On each flank of a robot's base, the front and rear halves of a plastic cover meet at an upright seam. Each half must come off alone for service, with one screw a side, from outside.

Seen from the robot's centre, the cover's inner face is 246.4 mm out. Its two M3 countersunk screws sit 10 mm either side of the seam, 16 mm below the underside of a steel top plate. That plate ends 234 mm out, and has M3 threads 222.1 mm out, also 10 mm either side of the seam. Screws into it go in from below, before the covers are on.

The load is only a hand pulling at the cover, but the screws will be undone often, and nobody can hold a nut behind the wall. We need 1,600 brackets a year.

The screws must find a fixed thread just behind the cover, while the nearest structure is a plate that ends 12 mm short of it. An angle bridges that: a foot under the plate and a leg hanging down behind the wall.

It is 2 mm galvanised sheet, laser-cut with one bend. The foot is 32 mm long, with two 3.4 mm holes 24 mm from the leg's outer face. That puts the leg 246.1 mm out, about 0.3 mm behind the cover, so the screw hardly bends the wall as it pulls up.

Threads cut in 2 mm sheet would wear with repeated service. The leg has 4.2 mm holes instead, for clinched M3 nuts. They lie 16 mm down and 10 mm either side of the seam, so one bracket serves both halves. The leg is 26 mm long and 36 mm wide, which leaves 8 mm beyond each hole's centre.

The part in CadQuery (millimetres):

```python
"""Cover bracket. z = 0 is the underside of the top plate; y = 0 is the leg's outer face, 246.1 mm out, and +y points to the robot's centre."""

import cadquery as cq

SIDE_SCREW_Y = (-10, 10)
SIDE_SCREW_Z = 250
FLOOR_Z = 62
FLOOR_T = 4
PILLAR_L = 200
FLOOR_TOP = FLOOR_Z + FLOOR_T
TOP_Z = FLOOR_TOP + PILLAR_L
COVER_BRACKET = (2, 36, 32, 26)
COVER_FOOT = 24
CLINCH = {3: (4.2, 6.3, 1.5), 4: (5.4, 7.9, 2), 5: (6.4, 8.7, 2)}  # self-clinching nuts: shank, body, height
CLEAR = {3: 3.4, 4: 4.5, 5: 5.5, 6: 6.6}


def row(xs, y=0):
    return [(x, y) for x in xs]


COVER_NUTS = row(SIDE_SCREW_Y, SIDE_SCREW_Z - TOP_Z)

t, width, foot, drop = COVER_BRACKET
foot_holes = cq.Workplane("XY").pushPoints(row(SIDE_SCREW_Y, COVER_FOOT)).circle(CLEAR[3] / 2).extrude(-t)
leg_holes = cq.Workplane("XZ").pushPoints(COVER_NUTS).circle(CLINCH[3][0] / 2).extrude(-t)

sheet = (
    cq.Workplane("YZ")
    .moveTo(foot, 0)
    .lineTo(foot, -t)
    .lineTo(2 * t, -t)
    .tangentArcPoint((t, -2 * t), relative=False)
    .lineTo(t, -drop)
    .lineTo(0, -drop)
    .lineTo(0, -2 * t)
    .tangentArcPoint((2 * t, 0), relative=False)
    .close()
    .extrude(width / 2, both=True)
    .cut(foot_holes)
    .cut(leg_holes)
)

result = sheet
```
